Hold down a starter battery under the driver's seat. The battery weighs 18 kg and is 175 mm wide, 278 long and 190 high, standing on a steel deck. Measure from its centre. The deck has two tapped M8 holes on the long axis, 163 mm each way. The terminals are on top, 55 mm to one side and 105 mm each way along, and a clamp on one reaches in to 41 mm from the long axis.

Space is short. A wall stands 95 mm from centre on the side away from the terminals, another 180 mm from centre at one end, and the lid is 237 mm above the deck. The battery must stay put sideways, and upward against three times its weight. Expect damp and some acid. 200 a year.

One cross-shaped blank does the whole job. The long strip, 3 mm thick and 40 mm wide, goes over the battery lengthwise and down both ends to feet on the M8 screws. A 30 mm cross arm ends in lips that turn down 23 mm over the sides, so the battery can't slide out sideways.

Three times 18 kg is 530 N upward, half on each foot. The screw stands 19.5 mm from the leg, so the 3 x 40 mm foot bends to about 86 MPa, well under mild steel's yield of 235. The lips stand 3 mm off the battery and reach 93.5 mm from centre, just inside the wall. The feet end at 177 mm, inside the 180. At 20 mm from the long axis, the strip's edge stays 21 mm from the terminal clamp. The part is laser-cut, folded six times and zinc-plated against the damp. Zinc alone doesn't stand up to battery acid, so an epoxy powder coat, about 0.08 mm thick, goes over the plating on every face. The sizes above are without it; with it the lips reach 93.6 mm and the feet 177.1, still inside the 95 and the 180, and the 9 mm holes come down to 8.8, which still passes an M8 screw.

CAD program (build123d, mm):

```python
"""Battery strap, drawn bare: it is zinc-plated, then epoxy powder-coated 0.08 thick against acid."""

import math
from build123d import *

BATTERY_SIZE = (175, 278, 190)
BATTERY_BOLTS = 163
CLEAR = {4: 4.5, 6: 6.6, 8: 9, 10: 11, 12: 13.5, 16: 17.5, 20: 22}
SIDE = Plane.YZ
TOP = Plane.XY
ADD = Mode.ADD
BOTH, THROUGH = (-1, 1), 3000


def sin(degrees):
    return math.sin(math.radians(degrees))


def tan(degrees):
    return math.tan(math.radians(degrees))


def anticlockwise(points):
    points = list(points)
    return points if sum(a[0] * b[1] - a[1] * b[0] for a, b in zip(points, points[1:] + points[:1])) >= 0 else points[::-1]


def closed(stations):
    """A wire of straights between stations: each is one point, or the three points of an arc."""
    edges = []
    for here, following in zip(stations, stations[1:] + stations[:1]):
        if len(here) == 3:
            edges.append(Edge.make_three_point_arc(*here))
        if (following[0] - here[-1]).length > 1e-6:
            edges.append(Edge.make_line(here[-1], following[0]))
    return Wire(edges)


def outline(plane, *corners):
    """A polygon; a corner is (u, v), or (u, v, radius) if it is rounded."""
    corners = anticlockwise(corners)
    points, stations = [Vector(c[0], c[1]) for c in corners], []
    for k, (corner, p) in enumerate(zip(corners, points)):
        r = corner[2] if len(corner) > 2 else 0
        a, b = (points[k - 1] - p).normalized(), (points[(k + 1) % len(points)] - p).normalized()
        half = a.get_angle(b) / 2
        stations.append([p + a * r / tan(half), p + (a + b).normalized() * (r / sin(half) - r), p + b * r / tan(half)] if r else [p])
    return plane * Face(closed(stations))


def rectangle(plane, u0, u1, v0, v1, r=0):
    return outline(plane, (u0, v0, r), (u1, v0, r), (u1, v1, r), (u0, v1, r))


def strip(plane, t, r, *points):
    """The section of a sheet t thick, folded with inside radius r; points are the corners of its middle line."""
    points = [Vector(*p) for p in points]
    ways = [(b - a).normalized() for a, b in zip(points, points[1:])]
    sides = {-1: [], 1: []}
    for p, before, after in zip(points, ways[:1] + ways, ways + ways[-1:]):
        turn = before.cross(after).Z
        across = Vector(0, 0, 1).cross(before + after) / (1 + before.dot(after))
        for side, corners in sides.items():
            q = p + across * side * t / 2
            corners.append((q.X, q.Y, 0 if abs(turn) < 1e-6 else r if turn * side > 0 else r + t))
    return outline(plane, *sides[-1], *sides[1][::-1])


def fold(plane, a, b, t, r, angle):
    """Folds the sheet on plane along its edge from a to b, and gives the plane of the flange, which lies to the left of that edge."""
    a, b = plane.from_local_coords(a), plane.from_local_coords(b)
    edge = Plane((a + b) / 2, x_dir=b - a, z_dir=plane.z_dir)
    rise, half = t + r if angle > 0 else -r, (b - a).length / 2
    revolve(rectangle(edge * Rot(90, 0, 0), -half, half, 0, t), Axis(edge.origin + edge.z_dir * rise, edge.x_dir * math.copysign(1, angle)), abs(angle))
    return Plane(edge * Pos(0, 0, rise) * Rot(angle, 0, 0) * Pos(0, 0, -rise))


def holes(plane, d, *spots, depth=THROUGH):
    with Locations(plane):
        with Locations(*(spots or [(0, 0)])):
            Hole(d / 2, depth)


def block(x0, x1, y0, y1, z0, z1, r=0, mode=ADD):
    extrude(rectangle(TOP.offset(z0), x0, x1, y0, y1, r), z1 - z0, mode=mode)


w, length, h = BATTERY_SIZE
y, foot = length / 2 + 4.5, BATTERY_BOLTS + 14
with BuildPart() as part:
    extrude(strip(SIDE, 3, 3, (-foot, 1.5), (-y, 1.5), (-y, h + 1.5), (y, h + 1.5), (y, 1.5), (foot, 1.5)), 20, both=True)
    block(-w / 2, w / 2, -15, 15, h, h + 3)
    for side in BOTH:  # lips
        extrude(rectangle(fold(TOP.offset(h), (side * w / 2, side * 15), (side * w / 2, -side * 15), 3, 3, -90), -15, 15, 0, 20), 3)
    holes(TOP, CLEAR[8], (0, -BATTERY_BOLTS), (0, BATTERY_BOLTS))

result = part.part
```
